Needed: the shaft that carries torque from a clamp's central crank to the two legs of its arm. 1,200 a year.

Measured in mm from the midplane, the same on both sides:
- Crank: 11.8 wide in total, with a hexagon bore of 14 across flats; it must sit without play
- Lined plain bushes: 14 bore, from 6 to 16
- Arm legs: from 18 to 25, clamped on square seats of 10 across flats, each with two flats parallel to two of the crank's hexagon bore; the shaft must also centre the arm sideways
- Assembly: pushed in from the right through a 20 mm hole, then the crank, then the left bush, which is already in place

Load: 55 N m on every stroke, of which the left leg takes 33.5 N m; 110 N m held, in the same proportion. The arm swings 60°. Life is one million strokes, greased once.

The square ends are the weak point. The left one sees 33,500 / (0.208 × 10³) = 161 MPa of nominal shear each stroke, and 322 MPa when holding. Sharp roots would multiply that, so each has a 0.5 mm fillet. The fillets lie between 17.5 and 18 mm, just inside the legs, and centre the arm.

A hexagon of 14.04 mm is pressed into the crank's 14 mm bore. It drives without play and avoids a keyway in a small shaft. Its corners are turned to 15.8 mm and bevelled to start the press fit.

The journals are 13.96 mm. From 16.5 mm outward they taper, which guides the shaft into the bush without scraping its lining. The squares' rounded corners stay within the journal diameter, so they pass through too.

I turn the shaft from 16MnCr5, mill its flats, case-harden it for wear and fatigue, then grind journals and hexagon.

CAD program (build123d, mm):

```python
"""Drive shaft."""

from build123d import *

CHEEKS_W = 11.8
BREAK, FINE_BREAK = 0.4, 0.3                                            # broken edges and lead-ins
JOURNAL_D = 14
SQUARE = 10
SQUARE_R = 1
ROOT_R, JOURNAL_LEAD = 0.5, 1.5                                             # fillets at the squares' roots, which centre the arm; cones that enter the bushes
HEX, HEX_CORNERS, HEX_LEAD, HEX_PRESS = 14, 15.8, 0.6, 0.04                 # carries the crank
RUN = 0.04
FORK_W = 50
FORK_GAP = 36
JOURNAL_X = FORK_GAP / 2 - ROOT_R


def outline(corners, plane=Plane.XY, radius=0):
    """A sketch through the corners, each rounded by its own radius or else by the common one."""
    with BuildSketch(plane) as sketch:
        Polygon(*[corner[:2] for corner in corners], align=None)
        for a, b, *own in corners:
            if own or radius:
                fillet(sketch.vertices().sort_by_distance((a, b, 0))[0], own[0] if own else radius)
    return sketch.sketch


def shaft_profile():
    """The right half of the turned shaft, from its journal's end to its middle."""
    journal = (JOURNAL_D - RUN) / 2
    return [(journal - FINE_BREAK, FORK_GAP / 2), (journal, FORK_GAP / 2 - JOURNAL_LEAD), (journal, CHEEKS_W / 2), (HEX_CORNERS / 2, CHEEKS_W / 2 - HEX_LEAD)]


profile = shaft_profile()
half = [(x, r) for r, x in [(0, FORK_W / 2), (profile[0][0], FORK_W / 2), *profile]]
with BuildPart() as shaft:
    with BuildSketch(Plane.YZ):
        RegularPolygon((HEX + HEX_PRESS) / 2, 6, major_radius=False)
    extrude(amount=JOURNAL_X, both=True)
    with BuildSketch(Plane.YZ):
        RectangleRounded(SQUARE, SQUARE, SQUARE_R)
    extrude(amount=FORK_W / 2, both=True)
    fillet([edge for shoulder in shaft.faces().filter_by(Plane.YZ) for root in shoulder.inner_wires() for edge in root.edges()], ROOT_R)
    revolve(outline([*half, *[(-x, r) for x, r in reversed(half)]]), Axis.X, mode=Mode.INTERSECT)
    chamfer(shaft.faces().sort_by(Axis.X)[0].edges() + shaft.faces().sort_by(Axis.X)[-1].edges(), BREAK)

result = shaft.part
```
